- Turns a screw's rotation into the pull that lifts a robot's arm.
- Datum: the link pin's position, 4.5 mm below the screw's axis.
- Screw: Tr10 x 2, steel, threaded for 51 mm. Its tip lies 34 mm behind the pin with the arm down, and 9.5 mm behind it with the arm up.
- Link: 10 mm thick, on a hardened pin of 7.96 mm, 20 mm long; the link's end reaches 8 mm past the pin's axis. It leans up to 13 degrees.
- Guides: round the screw's axis, an open groove of 20.1 mm bore over the nut and, behind it, a closed 20.0 mm bore, which begins 59 mm behind the pin with the arm down and 34 mm with the arm up; and a flat steel shoe 12.5 mm below that axis, which begins 13 mm behind the pin with the arm down and ends at the closed bore. Behind the pin, 61 mm are free with the arm up.
- Load: 7.1 kN along the screw, held for long spells and moved slowly.
- Greased, closed room.
- 20 a year.

With the arm down, the screw reaches least far into the nut, so that position sets the length. The nut extends 60 mm behind the pin, and its thread starts 9 mm behind it. About 25 mm then stay engaged, 12 turns with some 350 mm² of flank: 7.1 kN gives 20 MPa, which suits phosphor bronze on steel at low speed. With the arm up, the screw's tip stops 0.5 mm short of the fork.

The leaning link adds up to 7.1 x tan 13° = 1.6 kN sideways. When it pushes, the groove takes that; when it pulls, a flat belly, 20 mm wide and 33 mm long, takes it on the shoe, and also keeps the nut from turning. With the arm down, 20 mm of it still lie on the shoe. Behind it the nut is round, 19.94 mm, and slides along the groove into the closed bore, where it has 0.06 mm of play.

The fork's slot is 10.2 mm wide. Its two cheeks, 4.9 mm each, hold the pressed-in pin at 92 MPa. Half round and half flat, the nut is milled from bar; the round end is turned.

The part in build123d (millimetres):

```python
"""Lift nut. The origin lies on the screw's axis, 4.5 mm above the pin; z runs back, and +y is down. Its flat belly slides on the shoe; the screw never comes into its fork."""

from build123d import *

PRESS = 0.02
PIN_PLAY = 0.04  # a pin's journal is ground so far under the bore that its bush has once it is pressed in
SCREW_D = 10
NUT_D = 20
NUT_L = 60
NUT_BLOCK = 33
NUT_FORK = 9
NUT_PIN_Z = -4.5
SHOE_Z = -12.5
LINK_T = 10
LINK_PIN = 8
LINK_PIN_SEAT = LINK_PIN - PIN_PLAY - PRESS  # a reamer of 5/16 inch
LEFT = (1, 0, 0)
BACK = (0, 1, 0)
CUT = Mode.SUBTRACT


def facing(origin, way, x=None):
    """A place whose z points along way."""
    return Plane(origin, x_dir=x or (BACK if abs(way[0]) > 0.9 else LEFT if not way[0] else Vector(way).cross(Vector(0.0, 0.0, 1.0))), z_dir=way).location


def at_x(x):
    return Plane.YZ.offset(x)


def at_z(z):
    return Plane.XY.offset(z)


def span(a0, a1, b0, b1, r=0, mode=Mode.ADD):
    """A rectangle between its edges."""
    with Locations(((a0 + a1) / 2, (b0 + b1) / 2)):
        RectangleRounded(abs(a1 - a0), abs(b1 - b0), r, mode=mode) if r else Rectangle(abs(a1 - a0), abs(b1 - b0), mode=mode)


def disc(a, b, d, mode=Mode.ADD):
    with Locations((a, b)):
        Circle(d / 2, mode=mode)


def figure(*points, mode=Mode.ADD):
    area = sum(p[0] * q[1] - q[0] * p[1] for p, q in zip(points, points[1:] + points[:1]))
    Polygon(*(points if area > 0 else points[::-1]), align=None, mode=mode)


def block(x0, x1, y0, y1, z0, z1, mode=Mode.ADD):
    with Locations(((x0 + x1) / 2, (y0 + y1) / 2, (z0 + z1) / 2)):
        Box(abs(x1 - x0), abs(y1 - y0), abs(z1 - z0), mode=mode)


def section(*rows):
    """The half section of a turned piece. A row is (diameter, z), or (diameter, z, chamfer)."""
    corners, points = [Vector(r[0] / 2, 0, r[1]) for r in rows], []
    for k, (row, p) in enumerate(zip(rows, corners)):
        points += [p + (q - p).normalized() * row[2] for q in (corners[k - 1], corners[(k + 1) % len(rows)])] if len(row) > 2 else [p]
    return Face(Wire.make_polygon(points))


def bore(places, *rows):
    """Holes at places, whose z points out of the piece. The rows (diameter, z) run from the mouth to the bottom."""
    rows = [(0, rows[0][1]), *rows, *([(0, rows[-1][1])] if rows[-1][0] else [])]
    with Locations(*places):
        add(Solid.revolve(section(*rows), 360, Axis.Z), mode=CUT)


def plain(places, d, depth, start=0):
    bore(places, (d, -start), (d, -start - depth))


half, belly = NUT_D / 2 - 0.03, -SHOE_Z
with BuildPart() as nut:
    with BuildSketch(at_z(-LINK_PIN)):
        Circle(half)
        span(-half, half, 0, belly)
    extrude(amount=LINK_PIN + NUT_BLOCK)
    with BuildSketch(at_x(-NUT_D / 2)):
        disc(-NUT_PIN_Z, 0, 2 * LINK_PIN)
        figure((-NUT_PIN_Z - LINK_PIN, 0), (belly, 0), (belly, NUT_BLOCK), (-NUT_D / 2, NUT_BLOCK), (-NUT_D / 2, NUT_FORK))
    extrude(amount=NUT_D, mode=Mode.INTERSECT)
    revolve(section((0, NUT_BLOCK), (2 * half, NUT_BLOCK), (2 * half, NUT_L, 0.5), (0, NUT_L)), Axis.Z)
    block(-LINK_T / 2 - 0.1, LINK_T / 2 + 0.1, -NUT_D, NUT_D, -NUT_FORK, NUT_FORK, CUT)
    plain([Pos(0, 0, NUT_L)], SCREW_D, NUT_L - NUT_FORK)
    plain([facing((NUT_D / 2, -NUT_PIN_Z, 0), LEFT)], LINK_PIN_SEAT, NUT_D)

result = nut.part
```
